- Bolted, bakeable end for the DN160 openings of a vacuum chamber. Four sit on pipes; one holds the window.
- Sealing face, the datum: must fit any DN160 CF flange to ISO 3669, which is 203 across and 22 thick, with 20 M8 bolts on a 181 circle and a knife edge 166.1 across.
- Between the faces lies a copper gasket 2 thick, 171.25 outside and 152.5 inside. The faces close until they touch.
- Behind: a 304L pipe, 154 outside and 150 inside, or the window's metal sleeve, which ends in a thin foot also 154 across.
- Helium must reach the gasket's rim for leak tests.
- Loads: 2.2 kN of air on a closed port; 2 kN m of twist at the pump.
- 1e-8 mbar, bakes at 150 °C.
- 200 a year.

The face follows ISO 3669, so bought and made parts both fit: 203 x 22, twenty 8.4 holes on 181, knife at 166.1. The knife's tip lies 0.65 mm below the face. With the faces closed on a 2 mm gasket, each edge bites 1 - 0.65 = 0.35 mm. The recess is 171.4 across, which centres the copper.

Two grooves, 2.4 wide and 0.8 deep, run from the recess to the rim between bolt holes and let helium in.

The back has a socket 154.3 across that stops 6 mm short of the face. It takes the pipe or the sleeve's foot, so one flange serves all five places. The 150 bore matches the pipe, and the seam is welded from the vacuum side.

It is turned from 304L, like the pipe, and drilled. Knife and recess are cut in one chucking, so they run true to each other. A seized pump loads each bolt sideways with 2000/0.0905/20 = 1.1 kN, or 6 MPa against the hole.

The model, in build123d:

```python
"""CF160 flange."""

from collections import namedtuple
from math import radians, tan
from build123d import *

CF = namedtuple("CF", "od thick holes hole circle bolt length recess knife gasket tube wall")
CF160 = CF(203, 22, 20, 8.4, 181, 8, 55, 171.4, 166.1, 152.5, 154, 2)
KNIFE_TIP, KNIFE_FLOOR, KNIFE_FLANK, KNIFE_BACK = 0.65, 1.2, 20, 0.2
KNIFE_ROOT, ROOT_FALL = 1.2, 0.06  # the valley's floor, beyond the gasket's bite, has the shape of the tool's end
LEAK_W, LEAK_DEPTH = 2.4, 0.8  # helium test grooves
WELD_LIP, WELD_PLAY = 6, 0.3  # face to tube end, and the tube's play in its socket
EDGE = 0.5
FLIP = Rot(180, 0, 0)


def turned(points):
    """A solid of revolution about z, from a closed outline of (radius, z)."""
    with BuildPart() as part:
        with BuildSketch(Plane.XZ):
            with BuildLine():
                Polyline(*points, close=True)
            make_face()
        revolve(axis=Axis.Z)
    return part.part


def tube_bore(cf):
    return cf.tube - 2 * cf.wall


def bolt_places(cf):
    return PolarLocations(cf.circle / 2, cf.holes, 180 / cf.holes).local_locations


def knife_edge(cf):
    """From the recess floor over the knife's tip to the mouth of the recess."""
    tip, wall = cf.knife / 2, cf.recess / 2
    root = KNIFE_TIP + (wall - KNIFE_ROOT - tip) * tan(radians(KNIFE_FLANK))
    return [(tip - KNIFE_BACK, -KNIFE_FLOOR), (tip, -KNIFE_TIP), (wall - KNIFE_ROOT, -root), (wall, -root - ROOT_FALL), (wall, 0)]


cf = CF160
bored = True

r = cf.od / 2
rim = [(r - EDGE, 0), (r, -EDGE), (r, EDGE - cf.thick), (r - EDGE, -cf.thick)]
disc = turned([(0, -KNIFE_FLOOR), *knife_edge(cf), *rim, (0, -cf.thick)])
holes = bolt_places(cf)
with BuildPart() as part:
    add(disc)
    with Locations(holes):
        Hole(cf.hole / 2)
    with BuildSketch():
        Rectangle(cf.od + 2, LEAK_W)
        Circle(cf.recess / 2 - EDGE, mode=Mode.SUBTRACT)
    extrude(amount=-LEAK_DEPTH, mode=Mode.SUBTRACT)
    if bored:
        with Locations(Pos(0, 0, -cf.thick) * FLIP):
            CounterBoreHole(tube_bore(cf) / 2, (cf.tube + WELD_PLAY) / 2, cf.thick - WELD_LIP)

result = part.part
```
